Front bumper of a delivery robot that may hit a bollard at 0.5 m/s with 8 kg behind it, 1 J. It also houses four ultrasonic sensors. Dry outdoor use, 20 a year. Datum: axle middle, x forward, y left; z from the floor plate's top.
- Floor plate below and a 1.5 mm cover above share one outline: radius 200 about x −18, half-width 159, ending at x 83.
- M4 x 40 screws pass the cover and end 5 mm below z 0, at (170.3, ±37.5), (141.6, ±106.7) and (90, ±151).
- Sensors face outward from x −18 at ±22.5° and ±45°. Board 45 x 20; two cans Ø16, 12 long, 26 apart; parts between the cans 3.5 high; fixing holes on 41 x 16 for 2.2 mm tapping screws, 4.9 mm deep.
- Can faces about flush with the outside.

The screws fix the height: 40 − 1.5 − 5 = 33.5 mm, enough for the 20 mm boards. The band follows the plates' outline, so their edges meet a bollard together with it and the nylon doesn't take the 1 J alone. Whether 3 mm of wall is enough is for a bump test.

Each sensor needs a flat seat inside a curved wall, at four angles. Sintered PA12 gives that in one piece, with no tool to withdraw. The seats lie at 187 mm radius, so 12 mm cans end at 199, level with the outside within a millimetre. Ports are 16.5 mm. A relief 4.5 mm deep between them clears the parts on the board's front, so the board lies flat. The 1.7 mm pilot holes take the tapping screws directly.

Round the six M4 screws the wall thickens into 12 mm bosses over the full height. They carry the clamping force from cover to floor.

The part in CadQuery (millimetres):

```python
"""Bumper band."""

import math
import cadquery as cq

CLEAR = {3: 3.4, 4: 4.5, 5: 5.5, 8: 9}  # clearance holes by thread
CORNER_R = 3
NOSE_X, NOSE_R, NOSE_HALF, NOSE_END = 182, 200, 159, 83  # tip, radius in plan, half width, rear ends
NOSE_CENTRE = NOSE_X - NOSE_R
BAND_H = 33.5
BAND_T = 3
BAND_BOSS_D = 10
BUMPER_SCREW_R, BUMPER_SCREW_ANGLES, BUMPER_END_SCREW = 192, (11.25, 33.75), (90, 151)
SONAR_ANGLES, SONAR_PITCH, SONAR_PORT, SONAR_R = (-45, -22.5, 22.5, 45), 26, 16.5, 187  # SONAR_R: the sensor board's seat
SONAR_HOLES = (41, 16)
SONAR_PAD_W = 48
SONAR_PILOT = 1.7
SONAR_RELIEF = (SONAR_PITCH, 24, 4.5)  # room in the seat for the parts between the cans
SONAR_Z = BAND_H / 2


def polar(radius, angle):
    return radius * math.cos(math.radians(angle)), radius * math.sin(math.radians(angle))


def nose_x(radius, y):
    """Where a circle about the nose's centre reaches y."""
    return NOSE_CENTRE + math.sqrt(radius**2 - y**2)


def sonar_plane(angle):
    """A sensor's seat: z looks outward and y up."""
    x, y = polar(SONAR_R, angle)
    return cq.Plane(origin=(NOSE_CENTRE + x, y, SONAR_Z), xDir=(*polar(1, angle + 90), 0), normal=(*polar(1, angle), 0))


BUMPER_SCREWS = [(x, side * y) for side in (-1, 1) for x, y in [*((NOSE_CENTRE + u, v) for u, v in (polar(BUMPER_SCREW_R, a) for a in BUMPER_SCREW_ANGLES)), BUMPER_END_SCREW]]
SONAR_SCREWS = [(-SONAR_HOLES[0] / 2, SONAR_HOLES[1] / 2), (SONAR_HOLES[0] / 2, -SONAR_HOLES[1] / 2)]


def nose(inset=0):
    """The bumper as a solid block: in plan an arc between two short straight ends."""
    radius, half = NOSE_R - inset, NOSE_HALF - inset
    return (
        cq.Workplane("XY")
        .moveTo(nose_x(radius, half), half)
        .lineTo(NOSE_END, half)
        .lineTo(NOSE_END, -half)
        .lineTo(nose_x(radius, half), -half)
        .threePointArc((NOSE_CENTRE + radius, 0), (nose_x(radius, half), half))
        .close()
        .extrude(BAND_H)
        .edges("|Z")
        .edges(">X")
        .fillet(4 * CORNER_R - inset)
    )


band = nose().cut(nose(BAND_T))

# sensor seats
pad = cq.Workplane("XY").box(NOSE_R - SONAR_R - BAND_T + 1, SONAR_PAD_W, BAND_H, centered=(False, True, False)).translate((SONAR_R, 0, 0))
for angle in SONAR_ANGLES:
    band = band.union(pad.rotate((0, 0, 0), (0, 0, 1), angle).translate((NOSE_CENTRE, 0, 0)))

# screw bosses
screws = cq.Workplane("XY").pushPoints(BUMPER_SCREWS)
band = band.union(screws.circle(BAND_BOSS_D / 2 + 1).extrude(BAND_H))
band = band.cut(screws.circle(CLEAR[4] / 2).extrude(BAND_H))

# sensor ports, reliefs and pilot holes
for angle in SONAR_ANGLES:
    seat = sonar_plane(angle)
    ports = cq.Workplane(seat).rarray(SONAR_PITCH, 1, 2, 1).circle(SONAR_PORT / 2).extrude(NOSE_R - SONAR_R + 1, both=True)
    relief = cq.Workplane(seat).box(*SONAR_RELIEF, centered=(True, True, False))
    pilots = cq.Workplane(seat).pushPoints(SONAR_SCREWS).circle(SONAR_PILOT / 2).extrude(7)
    band = band.cut(ports).cut(relief).cut(pilots)

result = band
```
